- Opens and shuts an airless spray gun's valve; an air piston pulls it back 1 mm, a spring returns it.
- Datum: centre of the 2 mm carbide ball, bought, that it carries at its front; distances rearward, valve shut.
- Paint packing for a 2 mm shaft: 11.4 to 14.4 mm; body guide, 2.1 mm bore, to 15.0 mm.
- Drained space, 2.8 mm bore: 15.0 to 16.6 mm.
- Air seal for a 2.5 mm rod: 16.6 to 18.4 mm, its lip touching at 18.1 mm.
- Piston: front face at 19.6 mm, 3.6 mm thick, bore 2 mm H6.
- Loads: spring 80 N forward through the piston; paint at 120 bar, 38 N back; opening pulls only against seal friction.
- Abrasive paint, solvents, 80 °C, constant switching. 1,000 a year.

Rubbing in abrasive paint asks for a hard, smooth shaft that doesn't rust: stainless 420, turned, hardened to 52 HRC, ground and passivated.

It is 2 mm thick through the packing and 2.5 mm through the air seal. The step between them is a gentle cone from 15.5 to 16.4 mm. Lifted by 1 mm, it ends at 17.4 mm, still short of the air seal's lip.

The 2.5 mm rod ends in a shoulder at the piston's face. The spring's 80 N passes there over 1.7 mm², at 47 MPa. The shank behind is 2.02 mm across and 3.5 mm long, a press fit of 0.01 to 0.02 mm. It only has to drag the needle back against friction.

At the front, a 120 degree socket 1.6 mm across centres the ball for silver brazing. Closing force pushes the ball into the socket, so the braze just holds it there. Brazing follows hardening, and its 700 °C or so softens the steel. So only the front 3 mm is heated, briefly and by induction, with the shaft gripped in a copper chill from 5 mm back. The length that rubs in the packing starts at 10.4 mm and must stay below its tempering temperature to keep its 52 HRC.

CAD program (FreeCAD, mm):

```python
"""Needle. Z points rearward from the socket's rim, 0.69 mm behind the ball's centre.

Constants ending in _Z count from the gun body's front face, 4.42 mm behind the ball's centre with the valve shut.
"""

from math import radians, sin, tan
import FreeCAD as App
import Part
from FreeCAD import Vector

BREAK = 0.3
SHANK_PRESS = 0.02  # interference of the needle in the piston
BOSS_L = 9.5
SEAT_HEAD = 2.5
SEAT_FLOOR = 5
VALVE_L = 3
VALVE_MOUTH = 2.8
VALVE_ANGLE = 60
CYLINDER_Z = 14.7
NEEDLE_D = 2
ROD_D = 2.5
SOCKET_D, SOCKET_ANGLE = 1.6, 120  # takes a carbide ball of the needle's diameter
STEP_Z, STEP_L, SHANK_D, SHANK_L = 11.1, 0.9, 2, 3.5
PISTON_GAP = 0.5
SEAT_Z = -BOSS_L - SEAT_HEAD
VALVE_Z = SEAT_Z + SEAT_FLOOR
APEX_Z = VALVE_Z + VALVE_L - VALVE_MOUTH / 2 / tan(radians(VALVE_ANGLE / 2))
BALL_Z = APEX_Z + NEEDLE_D / 2 / sin(radians(VALVE_ANGLE / 2))  # the ball's centre in the seat's cone
SOCKET_L = SOCKET_D / 2 / tan(radians(SOCKET_ANGLE / 2))
NEEDLE_Z = BALL_Z + NEEDLE_D / 2 / sin(radians(SOCKET_ANGLE / 2)) - SOCKET_L
PISTON_Z = CYLINDER_Z + PISTON_GAP
NEEDLE_L = PISTON_Z - NEEDLE_Z


def section(*points):
    """Half a section through the Z axis, from (diameter, z) points."""
    vertices = [Vector(d / 2, 0, z) for d, z in points]
    return Part.Face(Part.makePolygon(vertices + vertices[:1]))


shank, step, end = SHANK_D + SHANK_PRESS, STEP_Z - NEEDLE_Z, NEEDLE_L + SHANK_L
needle = section(
    (0, SOCKET_L),
    (SOCKET_D, 0),
    (NEEDLE_D, 0),
    (NEEDLE_D, step),
    (ROD_D, step + STEP_L),
    (ROD_D, NEEDLE_L),
    (shank, NEEDLE_L),
    (shank, end - BREAK),
    (shank - 2 * BREAK, end),
    (0, end),
).revolve(Vector(0, 0, 0), Vector(0, 0, 1), 360)

result = needle
Part.show(result)
```
